This is the rear part of a field robot's load deck. Measure across from the centreline (left positive), rearward from the front seam.

1. It carries crates, 100 kg together, which must stand flat.
2. Frame beneath: lengthwise tubes, 30 wide, at ±211; cross tubes, 50 wide, at 0, 436 and 776, reaching out to ±395, and one between the lengthwise tubes at 612; an end tube whose back is at 914, with openings right through it for the rear sensor (38 across) and the rear buttons (40). All are up to 50 deep.
3. A removable cover, 412 wide, lies flush in it, from the seam to 614; beside it, 20 mm bungs at ±211 (236, 526).
4. 27 below the top, facing outward: M18 sensors at both sides (281), both rear corners and rear middle; 22 mm buttons at the rear (±150) and left (832).
5. M6 guard screws at the rear: ±312, 14 and 40 below the top. M6 bolts from above: ±384 at 14; ±211 at 836.
6. Outdoors; hands touch its edges. 40 a year.

Sensors and buttons need an upright face all round, and the frame needs hiding, so the sheet gets a skirt. It is bent down 63 mm along five edges: two sides, two cut corners and the rear. That reaches 11 mm below the tubes and stiffens the rim. The corners are cut back 56 mm at 45 degrees, which gives the corner sensors a face that looks out diagonally.

It is 2 mm 5052, laser-cut and bent. At 800 mm wide the skirt just clears the cross tubes' ends. The opening for the cover leaves a 1.5 mm gap, has notches for the bungs, and its rear edge lies on the cross tube at 612, which supports both sheets.

Crates must stand flat, so the rivets into the frame are countersunk. An 8 mm sink for a 5.5 mm hole is 1.25 mm deep and stays within the sheet. Holes in the skirt are cut before bending. The long edges that hands meet are broken, which isn't drawn. The skirt's ten lower corners are rounded to 5 mm in the blank: left square, they would be points that can cut a hand, eight of them beside the open gaps, about 4 mm wide, where the skirt turns at the cut corners. The short edges at these gaps are broken too, before bending, while a tool still reaches them.

CAD program (CadQuery, mm):

```python
"""Rear pan, drawn upside down: its top face lies at z = 0 and z points down, x points right, y rearward, and the front seam is at y = -236.

The fittings' places are first given on the robot, with x to the left and z up from the ground; DECK brings them to the pan.
"""

import math
import cadquery as cq

BODY_TOP = 483
DECK_W, DECK_FRONT, DECK_SEAM, DECK_CORNER = 800, -590, -236, 56
DECK_REAR = 680
DECK_TOP, DECK_T, SKIRT = 535, 2, 63
SKIRT_R = 5  # of the skirt's lower corners, which hands touch
DECK_MID = (DECK_FRONT + DECK_REAR) / 2
BEARER_W = 30
BEARER_H = 50
BEARER_X = 211
BEARER_Z = BODY_TOP + BEARER_H / 2
OUTRIGGERS_Y = (DECK_SEAM, 200, 540)
DECK_COVER = (412, 756)
PLUG_ROOM = 23
SEAM_HOLE_X, SEAM_HOLE_OFFSET = 384, 14
DECK_BOLTS_Y, BEARER_RIVETS_Y, CROSS_RIVETS_X = (-290, 0, 290), (-480, 470), (130, 328)
OUTRIGGER_RIVETS_X, TIE_RIVET = (245, SEAM_HOLE_X), (160, 391)
BUTTONS_X = {"stop": 150, "send": -150}  # in the rear skirt, clear of the load and behind the bumper
RELEASE_Y = 596  # in the left skirt: whoever holds it stands beside the robot's path
LUG_X = 312
LUG_SCREW_PITCH = 26
STAY_BOLT_Y = 600
MAST_Y = DECK_FRONT + DECK_T + BEARER_W / 2
CLEAR = {3: 3.4, 4: 4.5, 5: 5.5, 6: 6.6, 8: 9}
BUTTON_HOLE = 22.3
SONAR_HOLE = 18.3
PAN_RIVET_HOLE = 5.5
RIVET_SINK = 8
SIDES = (1, -1)


def facing(origin, z, y=(0, 0, 1)):
    """The place whose z and y point the given ways."""
    z = cq.Vector(*z)
    return cq.Plane(cq.Vector(*origin), cq.Vector(*y).cross(z), z).location


DECK_BOLTS = [(s * BEARER_X, y) for s in SIDES for y in DECK_BOLTS_Y]
DECK_RIVETS = [(s * x, y) for s in SIDES for x, y in (
    *((BEARER_X, y) for y in BEARER_RIVETS_Y), *((x, y - SEAM_HOLE_OFFSET) for x in OUTRIGGER_RIVETS_X for y in OUTRIGGERS_Y),
    *((x, y) for x in CROSS_RIVETS_X for y in (MAST_Y, 2 * DECK_MID - MAST_Y)), *((TIE_RIVET[0], e * TIE_RIVET[1]) for e in SIDES))]
LUG_SCREWS = [(s * LUG_X, e * LUG_SCREW_PITCH / 2) for s in SIDES for e in SIDES]
CORNERS = [(1, -1), (-1, -1), (-1, 1), (1, 1)]
DECK = facing((0, 0, DECK_TOP), (0, 0, -1), (0, 1, 0))
DECK_ENDS = [facing((0, DECK_FRONT, BEARER_Z), (0, -1, 0)), facing((0, DECK_REAR, BEARER_Z), (0, 1, 0))]
CORNER_SONARS = [facing((s * (DECK_W - DECK_CORNER) / 2, DECK_MID + e * (DECK_REAR - DECK_MID - DECK_CORNER / 2), BEARER_Z), (s, e, 0)) for s, e in CORNERS]
DECK_SONARS = CORNER_SONARS + [facing((s * DECK_W / 2, DECK_MID, BEARER_Z), (s, 0, 0)) for s in SIDES] + DECK_ENDS[1:]
BUTTONS = {**{name: DECK_ENDS[1] * cq.Location(cq.Vector(-x, 0, 0)) for name, x in BUTTONS_X.items()}, "release": facing((DECK_W / 2, RELEASE_Y, BEARER_Z), (1, 0, 0))}


def pierce(body, d, places):
    """A hole through the sheet under each fitting."""
    for place in places:
        body = body.cut(cq.Workplane(cq.Plane(DECK.inverse * place)).circle(d / 2).extrude(4, both=True))
    return body


def flange(a, b, height, t):
    """A flange bent up from the edge a to b of a sheet that lies left of that edge. The height counts from the outside corner."""
    back = b - a
    back = back * -1
    s = math.sqrt(0.5)
    return (
        cq.Workplane(cq.Plane(b, cq.Vector(0, 0, 1).cross(back), back))
        .moveTo(0, 0)
        .threePointArc((2 * t * s, 2 * t * (1 - s)), (2 * t, 2 * t))
        .lineTo(2 * t, height)
        .lineTo(t, height)
        .lineTo(t, 2 * t)
        .threePointArc((t * s, t * (2 - s)), (0, t))
        .close()
        .extrude(back.Length)
    )


# The deck from its seam to the rear end, with a skirt bent down along five edges
setback = 2 * DECK_T  # from the outside corner to the start of a bend whose inner radius is one thickness
x, y, cut = DECK_W / 2 - setback, DECK_REAR - setback, DECK_CORNER - setback * (2 - math.sqrt(2))
half = [(x, DECK_SEAM + 1), (x, y - cut), (x - cut, y)]
corners = half + [(-a, b) for a, b in half[::-1]]
deck = cq.Workplane("XY").polyline(corners).close().extrude(DECK_T)
for k in range(5):
    a, b = cq.Vector(*corners[k], 0), cq.Vector(*corners[k + 1], 0)
    along = (b - a).normalized()
    deck = deck.union(flange(a + along * (0.5 * (k > 0)), b - along * (0.5 * (k < 4)), SKIRT, DECK_T))

opening = cq.Workplane("XY").rect(DECK_COVER[0] + 3, DECK_COVER[1] + 3).extrude(DECK_T).edges("|Z").chamfer(7)
plugs = cq.Workplane("XY").pushPoints(DECK_BOLTS).rect(PLUG_ROOM, PLUG_ROOM).extrude(DECK_T).edges("|Z").chamfer(6)
deck = deck.cut(opening).cut(plugs)

top = cq.Workplane(cq.Plane(cq.Vector(0, 0, 0), cq.Vector(-1, 0, 0), cq.Vector(0, 0, -1)))
deck = deck.copyWorkplane(top).pushPoints([(-x, y) for x, y in DECK_RIVETS]).cskHole(PAN_RIVET_HOLE, RIVET_SINK, 90)
deck = pierce(deck, SONAR_HOLE, DECK_SONARS)
deck = pierce(deck, CLEAR[6], [place * cq.Location(cq.Vector(*p, 0)) for place in DECK_ENDS for p in LUG_SCREWS])

# both lower corners of all five flanges
deck = deck.faces(">Z").edges().filter(lambda edge: abs(edge.Length() - DECK_T) < 0.01).fillet(SKIRT_R)

bolts = [(s * SEAM_HOLE_X, DECK_SEAM + SEAM_HOLE_OFFSET) for s in SIDES] + [(s * BEARER_X, STAY_BOLT_Y) for s in SIDES]
deck = deck.cut(cq.Workplane("XY").pushPoints(bolts).circle(CLEAR[6] / 2).extrude(DECK_T))
deck = pierce(deck, BUTTON_HOLE, BUTTONS.values())

result = deck
```
